When a flashlight charges, a magnetic lead lands on its side and feeds 5 V, 0.3 A, into this part. Depths are from the outer face. The lead's plus contact needs a flat 3 mm disc, flush with a steel ring round it that is the minus. The ring's bore is 5.5 mm down to 1.2 mm, then 4.0 mm down to 2.2 mm; below that a 3.0 mm hole leads on through the earthed housing. Leave room for at least 1 mm of insulation inside the ring. At the inner end waits a spring contact with a 0.9 mm tip. Its free end is at 3.3 mm, it has 1 mm of travel, and it should be pushed in by about 0.6 mm. A circuit board's edge lies at 4.1 mm and mustn't be touched. The outer face meets sweat and salt water. 30,000 a year.

One solid pin can carry the current from the lead to the spring contact, with no wire to solder.

The head is 3.0 mm across, as the lead asks, and 0.3 mm thick. The shank is 1.5 mm. This leaves 1.25 mm a side for insulation in both of the ring's bores, and 0.75 mm a side in the housing's hole. Where the ring's bore narrows, the thickness of the head counts: from its lower rim to the corner of the step is √(0.5² + 0.9²) = 1.03 mm. A head 0.5 mm thick would leave √(0.5² + 0.7²) = 0.86 mm, which is 0.14 mm too little. The shoulder under the head bears on the insulation, so the lead can't push the pin inwards. The insulation's designer is asked for a recess 0.3 mm deep under the head, which keeps the face flush with the ring.

The length is 3.3 + 0.6 = 3.9 mm. That uses 0.6 mm of the spring contact's travel, leaves 0.4 mm spare, and ends 0.2 mm short of the board's edge.

It is cold headed from 1.5 mm C260 brass wire. The head takes 1.2 mm of wire, or 0.8 diameters; one blow can upset it. Nickel under gold protects the face from sweat and salt.

The part in CadQuery (millimetres):

```python
"""Charging pin."""

import cadquery as cq

PIN_D, PIN_HEAD_D, PIN_HEAD_H, PIN_L = 1.5, 3, 0.3, 3.9

pin = (
    cq.Workplane("XY")
    .circle(PIN_HEAD_D / 2)
    .extrude(PIN_HEAD_H)
    .faces(">Z")
    .workplane()
    .circle(PIN_D / 2)
    .extrude(PIN_L - PIN_HEAD_H)
)

result = pin
```
